Two of these make a propeller for a beginner's drone, turning anticlockwise seen from above. Each swings freely on its hub, so that it folds.

- Pivot: a fixed 3.3 mm spigot, 5.5 mm from the motor's axis and parallel to it.
- Height between the hub's post and the bar over it: 2.15 mm. Post and bar end are 6.4 mm across.
- The next propeller's axis is 147 mm away, and its blades are as long; keep the tip within 70 mm of the motor's axis.
- Lift: 0.25 N at 8,500 rpm, for no more than about 2 mN m of torque; up to 0.5 N at full throttle.
- It must hold at 12,000 rpm.
- It will hit walls, furniture and fingers, and should bend before it breaks.
- 400,000 a year, as spares are extra.

A blade that hits furniture should give way and spring back, so I mould it in polypropylene.

It reaches 57 mm from its pivot, 62.5 mm from the motor's axis. A long blade lifts with less power, and this length still leaves 22 mm to the next propeller. The chord is widest, 15.3 mm, at 20 mm from the pivot. The angle falls from about 18° there to 8° near the tip, because the tip moves faster. The section is a cambered aerofoil, about 1 mm thick with 0.3 mm edges. Lift and torque remain to be tested.

The eye is 6.4 mm across and 2 mm thick, which leaves 0.15 mm of end play. Its 3.5 mm bore turns freely on the spigot. At 12,000 rpm the blade, about 0.5 g with its centre 30 mm from the motor's axis, pulls with 24 N. The eye's two sides have 5.8 mm² between them, so they carry 4 MPa on average.

The model, in build123d:

```python
"""Anticlockwise blade. The origin is on the pivot's axis, at the eye's underside; x points to the tip and z up, and the motor's axis is at x = -5.5."""

import math
from functools import cache
from build123d import *

DRAFT = 1.0
SIDES = (1, -1)
EYE_D = 6.4
EYE = 2
SPIGOT = 3.3
BLADE = [(2.2, 2, 1, -2, 1, 1.9), (6, 2.7, 1.6, -3.2, 0.5, 1.6), (12, 4.6, 2.8, -7, -0.6, 1.25), (20, 5.6, 2.6, -9, -2.1, 1.15), (32, 5, 1.3, -8.2, -2.2, 1.05), (44, 3.4, -0.2, -6.4, -2.2, 0.95), (53, 1.2, -1.2, -4.9, -2.1, 0.9), (57, -1.6, -1.7, -3.9, -1.9, 0.8)]
AEROFOIL = [(0, 0), (0.1, 0.75), (0.33, 1), (0.66, 0.9), (0.88, 0.6), (1, 0)]  # share of the chord, share of the thickness above that of the edges
BLADE_EDGE = 0.3


def peg(x, y, d, z0, z1, draft=DRAFT):
    """A drafted round that is d across at z1 and widens toward z0: a boss on its tip, or a hole on its floor."""
    plane, h = Plane((x, y, z0), z_dir=(0, 0, math.copysign(1, z1 - z0))), abs(z1 - z0)
    return Solid.make_cone(d / 2 + h * math.tan(math.radians(draft)), d / 2, h, plane) if draft else Solid.make_cylinder(d / 2, h, plane)


def camber(lead, lead_z, trail, trail_z, share=0.5):
    """The point of a section's camber line at that share of the chord: y and z."""
    return lead + (trail - lead) * share, lead_z + (trail_z - lead_z) * share + 0.2 * share * (1 - share) * max(lead - trail - 5, 0)


def blade_section(x, lead, lead_z, trail, trail_z, thick):
    """A cambered aerofoil with a round nose and a thin tail; next to the eye it is a blunt shank."""
    edge, shares = thick * 0.7 if x < EYE_D / 2 else max(BLADE_EDGE, thick - 1), [share for share, _ in AEROFOIL]
    top, bottom = (Edge.make_spline([Vector(x, *camber(lead, lead_z, trail, trail_z, share)) + (0, 0, s * (edge + (thick - edge) * full) / 2) for share, full in AEROFOIL], parameters=shares) for s in SIDES)
    return Wire([top, Edge.make_line(top @ 1, bottom @ 1), bottom, Edge.make_line(bottom @ 0, top @ 0)])


@cache
def make_anticlockwise_blade():
    with BuildPart() as blade:
        loft([Face(blade_section(*row)) for row in BLADE])
        with BuildSketch():
            Circle(EYE_D / 2)
        extrude(amount=EYE)
        add(peg(0, 0, SPIGOT + 0.2, -1, 3, 0), mode=Mode.SUBTRACT)
    return blade.part


result = make_anticlockwise_blade()
```
